This part connects a gripper's cup bar to its hinge and to the cylinder that tilts it. Datum is the middle of the bar's top face, x across the bar. The hinge pin, 9.96 mm, lies along y at x = 15, 20 mm up; the cylinder's pin, 7.96 mm, at x = −18, 17 mm up. Both must be held from turning. The cylinder's eye is 17 mm thick with a 9 mm radius, and washers at the hinge stand 50.4 mm apart. The bar is 40 mm wide slotted profile, with 5.3 mm slots at x = ±10 for M5 slot nuts and a 4.2 mm hole at the datum. Loads are 754 N from the cylinder, 550 N pulling the bar down and 39 N m of twist about the vertical. Thirty a year.

The two pins must stay parallel, so both lugs are one aluminium block and each bore is reamed through both. The block is 50 mm wide, with an 18 mm gap for the eye. Behind the eye a 6.5 mm floor joins the lugs; in front the gap is open down to the bar.

Four M5 screws hold it to the bar from above. The front two pass down through the lugs. The rear two sit on the floor, where a 30 mm wide recess makes room for their heads and leaves 10 mm of lug at the hinge.

Against the twist, two 5 mm wide keys stand in the bar's rear slot. A 4 mm dowel in the floor centres the part along the bar.

A set screw from the back locks the hinge pin. A countersunk M4 from the front goes into the cylinder's pin, with 4 mm of metal under the face to hold its head.

The part in CadQuery (millimetres):

```python
"""Clevis. Both lugs in one piece, so that each pin bore is reamed through both in one pass. Origin on the bar's top, above its middle line."""

import cadquery as cq

LEAD_IN = 0.5                                   # chamfer of bores and outer edges
THREAD_LEAD = 0.3                               # chamfer of tapped mouths
CLEAR = {3: 3.4, 4: 4.5, 5: 5.5, 8: 9, 10: 11, 16: 16.5}
M4_COUNTERSINK, BUTTON_BORE = 8.96, 10          # for the heads of ISO 10642 M4 and ISO 7380 M5
DOWEL_PRESS = 0.02                              # undersize reamer where a dowel stays
SLOT_X = 10
TONGUE_W = 5
TONGUE_H = 1.1
LUG_X, LUG_T, LUG_H, LUG_GAP = (-26, 28), 16, 27, 18
HINGE_X, HINGE_RISE, ROD_PIN_X, ROD_PIN_RISE = 15, 20, -18, 17     # rise: above the bar
PIVOT_D = 10
ROD_PIN_D = 8
CLEVIS_FLOOR, FLOOR_X, FRONT_SEAT = 6.5, -14, 2.5           # the floor joins the two lugs behind the rod end
RECESS_W, RECESS_R, REAR_SCREW_Y = 30, 8.5, 8.5             # room for the rear screws' heads
KEY_W, KEY_L, KEY_Y = TONGUE_W, 10, 18                      # two keys in the bar's rear slot
BAR_DOWEL_D = 4
LUG_Y = (LUG_GAP + LUG_T) / 2
LUG_OUT = LUG_GAP / 2 + LUG_T
HINGE_LOCK_Y = (RECESS_W / 2 + LUG_OUT) / 2
FRONT_SCREWS = [(-SLOT_X, way * LUG_Y) for way in (-1, 1)]
REAR_SCREWS = [(SLOT_X, way * REAR_SCREW_Y) for way in (-1, 1)]
CLEVIS_KEYS = [(SLOT_X, way * KEY_Y) for way in (-1, 1)]


def reamed(body, place, d, depth):
    """A chamfered H7 bore at the origin of the workplane place."""
    return body.copyWorkplane(place).pushPoints([(0, 0)]).cskHole(d, d + 2 * LEAD_IN, 90, depth)


CLEVIS_BORES = [(HINGE_X, HINGE_RISE, PIVOT_D), (ROD_PIN_X, ROD_PIN_RISE, ROD_PIN_D)]


def clevis_recess():
    """Open to the back."""
    return (
        cq.Workplane(origin=(0, 0, CLEVIS_FLOOR))
        .box(LUG_X[1] + 2 * RECESS_R + 2, RECESS_W, LUG_H, centered=(False, True, False))
        .edges("|Z")
        .fillet(RECESS_R)
    )


front, back = LUG_X
clevis = (
    cq.Workplane(origin=(front, 0, 0))
    .box(back - front, 2 * LUG_OUT, LUG_H, centered=(False, True, False))
    .faces("|Z")
    .edges()
    .chamfer(LEAD_IN)
)
clevis = clevis.cut(
    cq.Workplane(origin=(front, 0, CLEVIS_FLOOR))
    .box(back - front, LUG_GAP, LUG_H, centered=(False, True, False))
)
clevis = clevis.cut(
    cq.Workplane(origin=(front, 0, 0))
    .box(FLOOR_X - front, LUG_GAP, LUG_H, centered=(False, True, False))
)
for x, z, d in CLEVIS_BORES:
    clevis = reamed(clevis, cq.Workplane("XZ", origin=(x, -LUG_OUT, z)), d, LUG_OUT)
    clevis = reamed(clevis, cq.Workplane("ZX", origin=(x, LUG_OUT, z)), d, LUG_OUT)
clevis = (
    clevis.copyWorkplane(cq.Workplane("ZY", origin=(front, LUG_Y, ROD_PIN_RISE)))
    .pushPoints([(0, 0)])
    .cskHole(CLEAR[4], M4_COUNTERSINK, 90, ROD_PIN_X - front)
)
# the hinge pin's set screw, and keys, dowel and four screws to the bar's top slots
clevis = (
    clevis.copyWorkplane(cq.Workplane("YZ", origin=(back, HINGE_LOCK_Y, HINGE_RISE)))
    .pushPoints([(0, 0)])
    .cskHole(4, 4 + 2 * THREAD_LEAD, 90, back - HINGE_X)
)
clevis = clevis.cut(clevis_recess())
clevis = clevis.union(
    cq.Workplane(origin=(0, 0, -TONGUE_H))
    .pushPoints(CLEVIS_KEYS)
    .box(KEY_W, KEY_L, TONGUE_H, centered=(True, True, False))
)
clevis = reamed(clevis, cq.Workplane("YX"), BAR_DOWEL_D - DOWEL_PRESS, CLEVIS_FLOOR)
clevis = (
    clevis.copyWorkplane(cq.Workplane("XY", origin=(0, 0, LUG_H)))
    .pushPoints(FRONT_SCREWS)
    .cboreHole(CLEAR[5], BUTTON_BORE, FRONT_SEAT, LUG_H)
)
clevis = (
    clevis.copyWorkplane(cq.Workplane("XY", origin=(0, 0, CLEVIS_FLOOR)))
    .pushPoints(REAR_SCREWS)
    .hole(CLEAR[5], CLEVIS_FLOOR)
)

result = clevis
```
